- Brake rotor of a small motor: springs clamp it between a fixed plate and an armature, and it holds the shaft.
- Datum: the fixed plate's friction face at 0, rearward positive.
- The armature's face is at 2.20 mm when shut and 2.35 mm when open. The springs press with 52 N.
- Plate bore 28 mm, armature bore 17 mm. Three spacers, 4.5 mm across, stand on a 44.3 mm circle between them.
- It slides on a shaft hub with 16 teeth: root 18.4 mm, tip 21.2 mm, 1.96 mm thick at 20 mm, flanks at 20°. Full teeth come from the front and end at 0.95 mm; their pointed lead-in ends at 1.45 mm.
- Through the plate's bore, room is free to −4.4 mm.
- Hold at least 0.4 N m; speed up to 5,000 rpm; up to 125 °C.
- 6,000 a year; the hub enters blind from the front.

The disc is friction lining and spline in one, so I press it hot from filled phenolic. Both rims are then faced, because the 2.2 mm thickness sets the brake's air gap.

Only a ring from 30 to 39 mm bears; inside it both faces are relieved by 0.3 mm. That puts the force at a mean radius of 17.25 mm. With friction of 0.27, two faces hold 2 × 0.27 × 52 × 0.01725 = 0.48 N m. The rim clears the spacers by 0.4 mm.

The hub's full teeth end at 0.95 mm, so a flat disc would catch them by well under 1 mm. A 25 mm boss reaches 2.2 mm forward through the plate's bore and raises the full overlap to about 2.2 mm. A 0.9 mm lead-in helps the hub enter. The spline has 0.15 mm of play, so the disc slides freely.

The part in CadQuery (millimetres):

```python
"""Friction disc. Only its rim bears; the boss lengthens the spline toward the front, which is -z. spare stays on both faces for turning."""

import math
import cadquery as cq

DISC_T = 2.2
DISC_D, LINING_BORE, DISC_RELIEF, DISC_BOSS_D, DISC_BOSS_L, DISC_LEAD = 39, 30, 0.3, 25, 2.2, 0.9  # the spacers keep a loose disc within reach of the hub's lead-in
SPLINE_D, SPLINE_TEETH, SPLINE_ANGLE, SPLINE_PLAY = 20, 16, 20, 0.15
DISC_SPLINE = (18.9, 21.8)  # least and largest diameter


def slope(length, degrees):
    return length * math.tan(math.radians(degrees))


def spline(diameters, play, length):
    """The brake hub's teeth, or the room for them in the disc."""
    root, tip = [d / 2 for d in diameters]
    foot, top = [(r, (math.pi * SPLINE_D / SPLINE_TEETH / 2 + play) / 2 - slope(r - SPLINE_D / 2, SPLINE_ANGLE)) for r in (root - 0.5, tip)]
    tooth = (
        cq.Workplane("XY")
        .polyline([(foot[0], -foot[1]), (top[0], -top[1]), top, foot])
        .close()
        .extrude(length, both=True)
        .edges("|Z and >X")
        .fillet(0.2)
    )
    body = cq.Workplane("XY").circle(root).extrude(length, both=True)
    for i in range(SPLINE_TEETH):
        body = body.union(tooth.rotate((0, 0, 0), (0, 0, 1), i * 360 / SPLINE_TEETH))
    return body


spare = 0

rim, lining, boss, bore = DISC_D / 2, LINING_BORE / 2, DISC_BOSS_D / 2, DISC_SPLINE[0] / 2
disc = (
    cq.Workplane("XZ")
    .polyline([
        (bore - 0.5, -DISC_BOSS_L + DISC_LEAD + 0.5),
        (bore + DISC_LEAD, -DISC_BOSS_L),
        (boss - 0.2, -DISC_BOSS_L),
        (boss, DISC_RELIEF),
        (lining - DISC_RELIEF, DISC_RELIEF),
        (lining + spare, -spare),
        (rim, -spare),
        (rim, DISC_T + spare),
        (lining + spare, DISC_T + spare),
        (lining - DISC_RELIEF, DISC_T - DISC_RELIEF),
        (bore - 0.5, DISC_T - DISC_RELIEF),
    ])
    .close()
    .revolve(360, (0, 0, 0), (0, 1, 0))
    .edges("%CIRCLE")
    .filter(lambda e: abs(e.radius() - boss) < 0.001)
    .fillet(0.5)
    .cut(spline(DISC_SPLINE, SPLINE_PLAY, DISC_T + DISC_BOSS_L))
)

result = disc
```
